- Overload release in the finger and thumb drives of a prosthetic hand: a sprung pin sits in this part's notch and jumps out when the digit is forced.
- Datum: the worm wheel's axis, angles from the pin's line.
- The wheel is bronze, 4.6 mm wide, with a 5.2 mm hub. Its toothed sector fills 90° to 219.6° and meets the hub in corners of 1.05 mm radius; the rest round the hub is yours.
- The worm's thread passes 6.9 mm from the axis.
- The pin is hardened, as wide as the wheel, and its nose will be matched to your notch. Its spring gives 190 to 240 N when seated and 340 N on the rim.
- Release above 2 N m even without friction, and below 4.8 N m, which the bearings stand.
- After release, the digit may turn 70° before the pin is brought back.
- Greased; 360 a year.

A hard pin under 340 N would wear a bronze notch, so the notch gets its own ring of stainless 420, milled, hardened to 52 HRC and polished.

The flank angle sets the release. At 41° a side, 340 N / tan 41° x 6.4 mm = 2.5 N m without friction, and I estimate 3.8 N m with it. Both lie inside the limits, and so does the thumb drives' 2.3 N m without friction.

The notch is 3.8 mm wide at the mouth, and its floor lies 5.3 mm from the axis, which leaves 2.7 mm of steel over the hub. The mouth's edges have a 0.6 mm radius for the pin to ride over. Beyond them the rim is plain, at 6.7 mm radius, for the 70° of travel.

The ring wraps the hub and butts on both sides of the toothed sector. At 3.8 N m that contact, 3.1 mm of flat outside the corner's radius, carries about 52 MPa, so the adhesive only keeps the ring in place.

The part in CadQuery (millimetres):

```python
"""Detent ring."""

import math
import cadquery as cq

WHEEL_W = 4.6
WHEEL_RIM = 6.7
TOOTHED = (90, 219.6)  # the wheel keeps its teeth between these angles from the notch; an overloaded finger opens over the plain rim before them
WHEEL_HUB = 2.6
NOTCH_FLANK, NOTCH_MOUTH, NOTCH_FLOOR, NOTCH_EDGE = 41, 1.9, 5.3, 0.6  # the detent ring's notch: degrees a side, half its width at the rim, x of its floor, radius of its edges


def polar(r, angle, at=(0, 0)):
    return at[0] + r * math.cos(math.radians(angle)), at[1] + r * math.sin(math.radians(angle))


def wheel_core(play=0):
    """The hub and the sector that carries the teeth; the detent ring wraps the one and butts on both flanks of the other."""
    middle, half = sum(TOOTHED) / 2, (TOOTHED[1] - TOOTHED[0]) / 2
    apex = polar(-play / polar(1, half)[1], middle)
    base = cq.Workplane("XY", origin=(0, 0, -WHEEL_W / 2))
    sector = base.polyline(
        [apex] + [polar(2 * WHEEL_RIM, angle, apex) for angle in (TOOTHED[0], middle, TOOTHED[1])]
    ).close().extrude(WHEEL_W)
    return (
        base.circle(WHEEL_HUB + play).extrude(WHEEL_W)
        .union(sector)
        .edges("|Z")
        .filter(lambda e: e.Center().x < 1 and math.hypot(e.Center().x, e.Center().y) < WHEEL_RIM)
        .fillet(1.05 + 2 * play)
    )


def notch_side(x):
    """Half the width of the notch, and of the wedge in it, at x."""
    return NOTCH_MOUTH + (x - math.sqrt(WHEEL_RIM**2 - NOTCH_MOUTH**2)) * math.tan(math.radians(NOTCH_FLANK))


notch = (
    cq.Workplane("XY", origin=(0, 0, -WHEEL_W / 2))
    .polyline([
        (NOTCH_FLOOR, -notch_side(NOTCH_FLOOR)),
        (8, -notch_side(8)),
        (8, notch_side(8)),
        (NOTCH_FLOOR, notch_side(NOTCH_FLOOR)),
    ])
    .close()
    .extrude(WHEEL_W)
    .edges("|Z").edges("<X").fillet(0.8)
)

result = (
    cq.Workplane("XY", origin=(0, 0, -WHEEL_W / 2))
    .circle(WHEEL_RIM)
    .extrude(WHEEL_W)
    .cut(wheel_core(0.04))
    .cut(notch)
    .edges("|Z").edges(">X").fillet(NOTCH_EDGE)
)
```
